Forty times a year, a rover for spraying under floors needs a cover for its right tail lamp, to be seen from both the side and the rear and to keep damp and foam off the LEDs. Measured with x rearward from mid-wheelbase, y to the right and z up from the ground, the tail's skin has its side at y = 100, its end at x = 271 and its top at z = 172, with R5 at the upright corner and R10 along the upper side edge; the cover must lie flush with it. It is glued into a recess in the tail's shell, 2.5 mm deep, that spans z = 155 to 170 and reaches inward across the end face to y = 79.5; its front edge slants from x = 221 at the bottom to 229 at the top, with the lower corner rounded to R2.5; the cover's edges stay 0.2 mm clear of the recess's. The lamp's board, 28 mm along x and 10 mm high, is centred at (243, 81, 162) and shines toward the side.

Light leaves the board sideways but must also show at the rear, so the lens wraps round the tail's corner. It runs along the side from about x = 223 to the end at 271, and then inward across the end face to y = 79.7. It is printed in translucent resin, which carries and scatters light round the bend and needs no tool for so few pieces.

From z = 155.2 to 169.8 it covers the 10 mm board with a margin above and below. The wall is 2.5 mm thick and follows the skin, including the R10 upper edge.

Near the top of that rounding the inner face runs out at z = 169.5. Left alone, a sliver 0.3 mm thick would reach inward from there, so the side part is trimmed at y = 93.7.

The part in FreeCAD (millimetres):

```python
"""Rear right lens."""

import FreeCAD as App
import Part
from FreeCAD import Vector

TAIL_X, SIDE_Y, BELLY_Z, DECK_Z = 271, 100, 94, 172
EDGE_R, CORNER_R, SEAM_X, SEAM = 10, 5, 172, 0.2
LENS_T = 2.5


def block(xs, ys, zs):
    return Part.makeBox(xs[1] - xs[0], ys[1] - ys[0], zs[1] - zs[0], Vector(xs[0], ys[0], zs[0]))


def hull(inset=0):
    """The body's skin at the rear right corner, or what lies this far inside it."""
    tail, half, deck = TAIL_X - inset, SIDE_Y - inset, DECK_Z - inset
    body = block((SEAM_X, tail), (0, half), (BELLY_Z, deck))
    upper = [e for e in body.Edges if e.CenterOfMass.y > half - 0.01 and e.CenterOfMass.z > deck - 0.01]
    corner = [e for e in body.Edges if e.CenterOfMass.x > tail - 0.01 and e.CenterOfMass.y > half - 0.01]
    return body.makeFillet(EDGE_R - inset, upper).common(body.makeFillet(CORNER_R - inset, corner))


def lens_view(gap, y):
    """The lens in side view, with every side moved inward by the gap."""
    z0, z1, x1 = 155 + gap, 170 - gap, TAIL_X + 5 - gap
    r = 2.5 - gap

    # the front side leans from (221, 155) to (229, 170)
    slope = Vector(8, 0, 15).normalize()
    shift = gap * 17 / 15
    low = Vector(221 + (z0 - 155) * 8 / 15 + shift, y, z0)
    high = Vector(221 + (z1 - 155) * 8 / 15 + shift, y, z1)

    # rounded lower front corner
    setback = r * (1 + slope.x) / slope.z
    start = low + slope * setback
    end = low + Vector(setback, 0, 0)
    centre = end + Vector(0, 0, r)
    middle = centre + (low - centre).normalize() * r

    bottom, top = Vector(x1, y, z0), Vector(x1, y, z1)
    return Part.Face(Part.Wire([
        Part.Arc(start, middle, end).toShape(),
        Part.LineSegment(end, bottom).toShape(),
        Part.LineSegment(bottom, top).toShape(),
        Part.LineSegment(top, high).toShape(),
        Part.LineSegment(high, start).toShape(),
    ]))


inboard = 79.5 + SEAM
lens = lens_view(SEAM, inboard).extrude(Vector(0, SIDE_Y + 5 - inboard, 0))
lens = lens.cut(hull(LENS_T))
lens = lens.cut(block((SEAM_X, TAIL_X - LENS_T), (0, 93.5 + SEAM), (BELLY_Z, DECK_Z)))
lens = lens.common(hull())

result = lens.removeSplitter()
Part.show(result)
```
